The battery of a 1.5 kg quadcopter is strapped to a deck on eight posts. Positions are in mm from the craft's control stack, y to the nose.

- Posts, M3: (±17.7, 79.5), (±17.7, 43.5), (±16, -62.5), (±16, -128).
- The 0.9 kg battery presses down with 43 N at full throttle, mostly between the two middle pairs of posts.
- Two upright camera plates, 2 thick, inner faces at x = ±11, push tabs 3.5 long through the deck at y = 64 and 77.5. Their noses rise in front of it at y = 83.75.
- An action camera's base is bolted on top by M2 screws at (±8.3, 78) and (±8.3, 56).
- Propellers sweep to within x = ±27, and an antenna rises behind y = -135.
- 300 a year. It works outdoors and should be as light as the load allows.

The longest span, 106 between the middle posts, decides the section. The deck is milled from 2 mm 7075-T6 and anodised. Across the span it is 38 wide, with long openings, and pockets from below that leave a 0.7 skin; solid strips remain along the edges and beside the openings.

Taken as a simple beam with 43 N in the middle, it carries 43 x 106 / 4 = 1,140 N·mm on 11.2 mm³, or 102 MPa. The alloy yields near 500, so the openings and pockets can stay.

The outline swells to 43 wide at the front posts and ends at y = 83.5 and -132, clear of the camera plates' noses and the antenna. Tab slots are 3.75 x 2.25 with relieved corners. The openings' corners have a 0.9 radius for a small cutter. A 6.5 hole and two slanted slots near the tail take leads and ties.

The part in CadQuery (millimetres):

```python
"""Deck."""

import math

import cadquery as cq

deck_t = 2
camera_plate_t = 2
sides = (1, -1)  # right, left
m2_clear, m3_clear = 2.2, 3.2
corner_r = 0.9  # the least inside radius of the thin plates, but for the reliefs of the tab slots
tab_play, tab_relief_r = 0.25, 0.65
nose_y, tail_y = 83.5, -132
nose_posts, front_posts, rear_posts, tail_posts = (17.7, 79.5), (17.7, 43.5), (16, -62.5), (16, -128)
body_x = 18.5
nose_lobe = [(21.5, nose_y, 4), (21.5, 75, 3), (body_x, 72, 2)]
deck_side = [(body_x, 50, 2), (21.5, 47, 3), (21.5, 40, 3), (19, 37, 2), (19, -57, 2), (20, -59.5, 3), (20, -65.5, 3), (body_x, -68, 2)]
deck_tail = [(body_x, -104, 2), (19.5, -107, 2), (19.5, tail_y, 4), (12, tail_y, 3), (4, -122.5, 5)]
vent_y, vent_pitch, vent_count = 18, 10, 3
vent_x, vent_l, vent_point = 6, 4.5, 2.5
first_vent = [(0, 15.5), (vent_x, 13), (vent_x, 10), (0, 7.5)]
long_slot = [(5.5, -35.5), (9, -33.5), (9, 4.2), (5.5, 2.2)]
cranked_slot = [(6.5, -56), (6.5, -48.8), (9.3, -47), (9.3, -41.8), (3.7, -44.8), (3.7, -55)]
chevron = [(0, -73), (6.5, -77.3), (6.5, -85), (0, -81.3)]
tail_window = [(0, -85.5), (6.5, -89.5), (6.5, -96), (0, -100)]
lead_hole_d, lead_hole_y = 6.5, -108.5
tie_slot, tie_slot_l, tie_slot_w, tie_slot_angle = (10.5, -125.5), 4.5, 1.8, 55
plate_skin = 0.7
pocket_r = 1.3
deck_pockets = (
    [[(5.5, 82), (5.5, 75), (9.5, 75), (9.5, 59), (5.5, 59), (5.5, 53), (15.5, 53), (15.5, 47.5)], [(4.5, 6.3), (4.5, -43)],
     [(12.5, -64), (12.5, -72)]],
    [[(7, 45.5), (14.3, 45.5), (14.3, -58), (11, -61), (0.6, -61), (0.6, -57.3), (7.5, -57.3), (7.5, -49.5), (10.3, -47.5), (10.3, 5.5), (7, 5.5)],
     [(7.5, -73.2), (15.5, -73.2), (15.5, -122), (4.5, -122), (0.6, -119.5), (0.6, -113), (4.5, -113), (4.5, -100), (7.5, -97)]])
camera_plate_x = 11  # inner face
tab_l = 3.5
upper_tabs = (64, 77.5)
mount_y = 67
mount_screw_x, mount_screw_span = 8.3, 22


def pairs(*points):
    """Each point and its twin on the left side."""
    return [(side * x, y) for x, y in points for side in sides]


def about_y(half):
    """The corners of an outline that is symmetric about the Y axis, from its right half."""
    return [*half, *[(-x, *rest) for x, *rest in reversed(half) if x]]


def outline(corners, radius=0):
    """A closed wire through rounded corners (x, y) or (x, y, radius)."""
    arcs = []
    for before, corner, after in zip(corners[-1:] + corners[:-1], corners, corners[1:] + corners[:1]):
        r = (*corner, radius)[2]
        at = cq.Vector(*corner[:2])
        back = (cq.Vector(*before[:2]) - at).normalized()
        ahead = (cq.Vector(*after[:2]) - at).normalized()
        half_angle = back.getAngle(ahead) / 2
        setback = r / math.tan(half_angle)
        middle = at + (back + ahead).normalized() * (r / math.sin(half_angle) - r)
        arcs.append((at + back * setback, middle, at + ahead * setback))
    path = cq.Workplane("XY").moveTo(arcs[-1][2].x, arcs[-1][2].y)
    for start, middle, end in arcs:
        path = path.lineTo(start.x, start.y).threePointArc(middle, end)
    return path.close().val()


def openings(corners, radius):
    """An opening and its twin on the left side."""
    return [outline([(side * x, y) for x, y in corners], radius) for side in sides]


def pockets(central, beside):
    """Each pocket's corners, from the right halves."""
    return [*map(about_y, central), *[[(side * x, y) for x, y in corners] for corners in beside for side in sides]]


def cut_tab_slots(plate, tabs):
    """Slots for the camera plates' tabs, with each corner relieved for the cutter."""
    w, l = camera_plate_t + tab_play, tab_l + tab_play
    places = pairs(*[(camera_plate_x + camera_plate_t / 2, y) for y in tabs])
    dx, dy = (w - tab_relief_r) / 2, (l - tab_relief_r) / 2
    reliefs = [(x + i * dx, y + j * dy) for x, y in places for i in (-1, 1) for j in (-1, 1)]
    return (
        plate
        .pushPoints(places).rect(w, l).cutBlind(deck_t)
        .pushPoints(reliefs).circle(tab_relief_r).cutBlind(deck_t)
    )


posts = pairs(nose_posts, front_posts, rear_posts, tail_posts)
mount_screws = pairs((mount_screw_x, mount_y + mount_screw_span / 2), (mount_screw_x, mount_y - mount_screw_span / 2))
deck_plate_pockets = pockets(*deck_pockets)

vent = [(0, vent_l + vent_point), (vent_x, vent_l), (vent_x, 0), (0, vent_point)]
vents = [[(x, y + vent_y + k * vent_pitch) for x, y in vent] for k in range(vent_count)]
windows = [outline(about_y(window), corner_r) for window in (*vents, first_vent, chevron, tail_window)]

deck = (
    cq.Workplane("XY")
    .add([
        outline(about_y([*nose_lobe, *deck_side, *deck_tail])),
        *windows,
        *openings(long_slot, corner_r),
        *openings(cranked_slot, corner_r),
    ])
    .toPending()
    .extrude(deck_t)
)
deck = cut_tab_slots(deck, upper_tabs)
deck = (
    deck
    .pushPoints(posts).circle(m3_clear / 2).cutBlind(deck_t)
    .pushPoints(mount_screws).circle(m2_clear / 2).cutBlind(deck_t)
    .pushPoints([(0, lead_hole_y)]).circle(lead_hole_d / 2).cutBlind(deck_t)
)
for side, at in zip(sides, pairs(tie_slot)):
    deck = deck.pushPoints([at]).slot2D(tie_slot_l, tie_slot_w, -side * tie_slot_angle).cutBlind(deck_t)

deck = deck.cut(
    cq.Workplane("XY")
    .add([outline(corners, pocket_r) for corners in deck_plate_pockets])
    .toPending()
    .extrude(deck_t - plate_skin)
)

result = deck
```
